We need the outer support for a suspension pivot on a warehouse robot. A pin, 25 mm in diameter with a 20 mm spigot, runs through the suspension beam; an inner plate holds the spigot and your part holds the 25 mm end.

Datum: the top of the steel chassis floor and the front face of the steel rear wall. The pivot axis is level, 70 mm ahead of the wall and 58 mm up. Your part stands on the floor and meets the wall. The pin and all tools for both bores come from outside, over a rim 21.5 mm high.

A 180 mm wheel turns on an axis 240 mm ahead and 58 mm up. A nut driver for 5 mm hexagon heads, 10 mm in outside diameter, must pass your part to two level screws, 11 mm up, 76 and 124 mm ahead.

Load: 2.3 kN upward from the pin. Indoor, dry. 400 a year.

The pin's direction sets the wheel's direction, so the bore matters more than the outline. I cut the plate by laser from 12 mm S355, weld it to floor and wall, and only then ream its bore together with the inner plate's. The bore here is 25 mm, larger than the 20 mm inside, so drill, reamer and pin all enter from outside. Its edges have 0.5 mm chamfers.

The pressure under the pin is 2,300 / (25 × 12) = 7.7 MPa. The plate rises 25 mm above the axis, which leaves 12.5 mm over the bore, and slopes down to a 38 mm high rear edge at the wall.

It ends 112 mm ahead of the wall. That keeps 38 mm to the wheel and leaves the front screw free. For the other screw, a notch 14 mm wide and 18 mm high opens at the floor.

The part in OpenSCAD (millimetres):

```openscad
// Pivot cheek. Has the larger bore, so that drill, reamer and pin all come from outside.
//
// x runs toward the rear wall, whose front face is at x = 240; y runs up, and the top of the chassis floor is at y = 32.

$fn = 96;

CLEARANCE = 24;
WHEEL_D = 180;
AXLE_Z = WHEEL_D / 2;
PIVOT_Y = 170;
PIVOT_Z = AXLE_Z;
CHEEK_T = 12;
CHEEK_Y = 128;
CHEEK_TOP = 100;
FORK_EYE = 25;
PIVOT_D = 25;
BASE_T = 8;
RIB_T = 8;
SPINE_TOP = 70;
FLOOR = CLEARANCE + BASE_T;
REAR_CASTOR = [228, 326];
TOWER_AFT = 78;
REAR_WALL_Y = REAR_CASTOR[1] - TOWER_AFT;
SILL_SCREW_Y = [116, 164];
SILL_SCREW_Z = 43;
LEAD_IN = 0.5;
eps = 0.01;

front = CHEEK_Y;
bore = PIVOT_D;

rear = REAR_WALL_Y - RIB_T;
top = PIVOT_Z + FORK_EYE;

module outline() {
    difference() {
        polygon([
            [front, FLOOR],
            [rear, FLOOR],
            [rear, SPINE_TOP],
            [PIVOT_Y + 20, top],
            [PIVOT_Y - 18, top],
            [PIVOT_Y - 32, CHEEK_TOP],
            [front, CHEEK_TOP]
        ]);
        for (y = SILL_SCREW_Y)
            if (y > front)
                hull()
                    for (side = [-1, 1])
                        translate([y, FLOOR + side * (SILL_SCREW_Z - FLOOR)])
                            circle(d = 14);
    }
}

// A bore through the cheek, with a lead-in at both ends.
module chamfered_bore(d) {
    r = d / 2;
    rotate_extrude()
        polygon([
            [0, -eps],
            [r + LEAD_IN + eps, -eps],
            [r, LEAD_IN],
            [r, CHEEK_T - LEAD_IN],
            [r + LEAD_IN + eps, CHEEK_T + eps],
            [0, CHEEK_T + eps]
        ]);
}

difference() {
    linear_extrude(CHEEK_T) outline();
    translate([PIVOT_Y, PIVOT_Z, 0]) chamfered_bore(bore);
}
```
